A cast aluminium gimbal arm is an open channel with wires inside. It needs a closing piece that also stiffens it against twist.

Seen from the side, and measured to the corners as if they were sharp, the arm's back runs straight for 103.5 mm, turns 45°, runs on about 60 mm, turns another 45° and runs 89 mm. Both bends have a 13 mm radius, with the open side outward.
- Groove in the back: 26.8 mm wide, 1.4 mm deep, with a ledge 5.3 mm wide along each side.
- The back slides on a motor, so nothing may stand above it.
- A 9 mm motor nose enters the groove. Its centre must travel from 21.5 to 59.5 mm from the arm's straight end, and no further.
- Wires leave through the last 6 mm at the far end.
- Twist up to 10 N·m.
- 30,000 a year.

Closing the channel turns it into a box, which twists far less, provided that the cover carries shear. I stamp it from 1.2 mm 5052-H32 aluminium, roll the two bends and anodise it. That thickness lies 0.2 mm below the sliding back.

At 26.2 mm wide it overlaps each ledge by 5 mm. The box encloses about 183 mm², so 10 N·m gives 10,000 / (2 × 183) = 27 N/mm of shear flow: 23 MPa in the sheet and 5.5 MPa in the bond. Structural epoxy on the arm's bare ledges carries that; tape or a few screws would not make a box.

A slot 10 mm wide and 47 mm long lets the nose travel exactly 38 mm and stops it at both ends. The slot opens the box locally, a weakness I accept for a built-in stop. The cover ends 6 mm short to let the wires out.

The model, in OpenSCAD:

```openscad
// Roll cover. y = 0 lies 31.5 mm in from the arm's straight end; z = 0 is the sliding back, and z runs into the arm.

$fn = 96;

TILT_X = -101.5;
ROLL_REACH = 163.5;
SEAT = 6.5;
NOSE_D = 9;
NECK_FLOOR = 2.5;
ARM_H = 10.5;
ARM_END_R = 25.5;
COVER_T = 1.2;
ARM_TRAVEL = [-28, 10];
ROLL_TIP = -31.5;
ROLL_KNEE = 72;
ARM_BACK = NECK_FLOOR + ARM_H;
ROLL_SIDE = ARM_BACK - TILT_X;
BEND_R = 13;
COVER_W = 26.2;
COVER_Z = 0.2;
COVER_GAP = 6;
COVER_SLOT = [-ARM_TRAVEL[1] + 0.5, -ARM_TRAVEL[0] - 0.5, NOSE_D + 1];
COVER_END = ROLL_REACH - SEAT - ARM_END_R - COVER_GAP;

front = COVER_SLOT[0];
rear = COVER_SLOT[1];
width = COVER_SLOT[2];
bottom = COVER_Z;
top = COVER_Z + COVER_T;

// The two 45 degree corners [y, z] of the arm's line, raised by height.
function bends(height) =
    let (shift = height * tan(22.5))
    [[ROLL_KNEE - shift, height], [ROLL_SIDE - height, ROLL_SIDE - ROLL_KNEE + shift]];

function arc(centre, r, from, to) =
    let (steps = ceil($fn * (to - from) / 360))
    [for (i = [0:steps])
        let (a = from + (to - from) * i / steps)
        centre + r * [cos(a), sin(a)]];

// The arm's line raised by height, its corners rounded about the common bend centres.
function bent_line(height) =
    let (centres = bends(BEND_R), r = BEND_R - height)
    concat(
        [[ROLL_TIP, height]],
        arc(centres[0], r, -90, -45),
        arc(centres[1], r, -45, 0),
        [[ROLL_SIDE - height, COVER_END]]
    );

function reversed(points) = [for (i = [len(points) - 1:-1:0]) points[i]];

// bent strip
module cover() {
    rotate([90, 0, 90])
        linear_extrude(height = COVER_W, center = true)
            polygon(concat(bent_line(bottom), reversed(bent_line(top))));
}

// slot
module slot() {
    hull()
        for (y = [front, rear])
            translate([0, y, 0])
                cylinder(d = width, h = 2);
}

difference() {
    cover();
    slot();
}
```
